Where a lifting eye's bracket joins the outside of a robot's thin steel box, the inside needs reinforcing. Floor and wall are both 1.5 mm thick and meet at an inside radius of 1.5 mm; taking that inner corner as zero, the bracket outside is 46 mm wide and spans from 0.5 to 22.5 mm up the wall, and a sling pulls it upward with 0.6 kN, 27 mm outside the wall. An equipment tray leaves 8.5 mm free over the floor and 7.5 mm beside the wall. The robots work indoors, and 400 of these pieces are used a year.

The pull bends the wall locally: 0.6 kN × 27 mm = 16 N m on a sheet of 1.5 mm. An angle in the corner stiffens the wall and leads part of the load into the floor.

I laser-cut it from 3 mm S235 and fold it once. As a loose leaf behind the wall it already gives about 4.5 times the bending strength of the wall alone, and it still fits under the tray.

- It is 72 mm long, 13 mm more than the bracket at each side, so its end welds lie away from the bracket's.
- Both legs are 42 mm. The upright one reaches 19.5 mm above the bracket's top.
- The outside of the bend has a radius of 6 mm, which clears the box's own bend, so both legs lie flat.

It is welded in and painted with the box.

CAD program (FreeCAD, mm):

```python
"""Eye doubler."""

import math

import FreeCAD as App
import Part
from FreeCAD import Vector

STEEL = 3
DOUBLER_W, DOUBLER_LEG = 72, 42  # inside the box, behind each eye


def bent(x, leg, t):
    """Section of sheet with two equal legs along y and z, bent to an inside radius of its thickness."""
    r = 2 * t  # outside radius, and both arcs' centre from the outer faces
    outer_mid = r - r * math.sqrt(0.5)
    inner_mid = r - t * math.sqrt(0.5)
    edges = [
        Part.LineSegment(Vector(x, 0, leg), Vector(x, 0, r)),
        Part.Arc(Vector(x, 0, r), Vector(x, outer_mid, outer_mid), Vector(x, r, 0)),
        Part.LineSegment(Vector(x, r, 0), Vector(x, leg, 0)),
        Part.LineSegment(Vector(x, leg, 0), Vector(x, leg, t)),
        Part.LineSegment(Vector(x, leg, t), Vector(x, r, t)),
        Part.Arc(Vector(x, r, t), Vector(x, inner_mid, inner_mid), Vector(x, t, r)),
        Part.LineSegment(Vector(x, t, r), Vector(x, t, leg)),
        Part.LineSegment(Vector(x, t, leg), Vector(x, 0, leg)),
    ]
    return Part.Face(Part.Wire([e.toShape() for e in edges]))


doubler = bent(-DOUBLER_W / 2, DOUBLER_LEG, STEEL).extrude(Vector(DOUBLER_W, 0, 0))

result = doubler
Part.show(result)
```
